Two batteries lie side by side on a tray in a drone's nose and are slid in from behind. We need something that keeps them from sliding back out, and that one person can set and release by hand.

- Batteries: 8.5 kg each, 116 mm wide, together 232 mm. Their rear faces are nominally at x = 525, but lengths vary by 3 mm either way. Their handles start 124 mm above the tray.
- Tray: flat, with M5 threads at x = 537, y = ±85 from the centre line. The hand screws have a 12 mm shoulder under a 19 mm head.
- Electrical sockets stand on the tray from x = 589 aft.
- The batteries are 150 mm high. A hook-and-loop strap runs round both and the tray at x = 507, and a bulkhead's crosspiece lies 5 mm above them at x = 490.

Worst case is the nose pointing straight up: 17 kg, so 167 N aft. The place is dry. 60 a year.

What varies is the batteries' length, so the part has to move 3 mm each way and still clamp. A flat bar with two slots does that: push it against the batteries, then tighten the screws. If the two differ in length, it bears on the longer one, and the shorter keeps the difference as play, 6 mm at most.

The screws' heads don't allow the full 3 mm yet: they reach forward to x = 537 - 9.5 = 527.5, and a battery 3 mm longer ends at x = 528, 0.5 mm too far aft for the screw to go in. The screws must have smaller heads: 16 mm ones end at x = 529 and clear it by 1 mm.

I cut it from 6 mm birch plywood, 196 mm long and 24 mm wide. It reaches behind both batteries, stays far below the handles and ends well ahead of the sockets. At its nominal place it just touches the rear faces.

The slots are 6 mm wide, with 6 mm between their end centres. That gives the M5 screw its travel, and the 12 mm shoulder still covers both sides of the slot. About 6 mm of wood remains beyond each slot's end.

If the clamping slips under the 167 N, the slot's end stops against the screw after a few millimetres, so the batteries slide no further. The bar doesn't keep them from tipping: nose up, their weight acts about 75 mm above the tray, 69 mm above the bar's top edge, and 167 N x 0.069 m = 11.5 N m tips them back over it. The strap and the bulkhead's crosspiece have to hold them down, so never fly with the bar alone: close the strap too. Laser cutting needs no tool, and 4 mm corners are kind to hands.

The model, in CadQuery:

```python
"""Pack gate. Pushed up to the packs and held by two thumb screws; without it they slide out aft by their handles.

Drawn about its own middle, which nominally lies at x = 537 on the centre line, 3 above the tray; x points aft.
"""

import cadquery as cq

PLY_FRAME = 6
GATE, GATE_SCREW_Y, GATE_TRAVEL = (24, 196), 85, 6  # it closes up to packs 3 longer or shorter

result = (
    cq.Workplane("XY")
    .box(*GATE, PLY_FRAME)
    .edges("|Z")
    .fillet(4)
    .faces(">Z")
    .workplane(origin=(0, 0, 0))
    .pushPoints([(0, -GATE_SCREW_Y), (0, GATE_SCREW_Y)])
    .slot2D(GATE_TRAVEL + PLY_FRAME, PLY_FRAME)
    .cutThruAll()
)
```
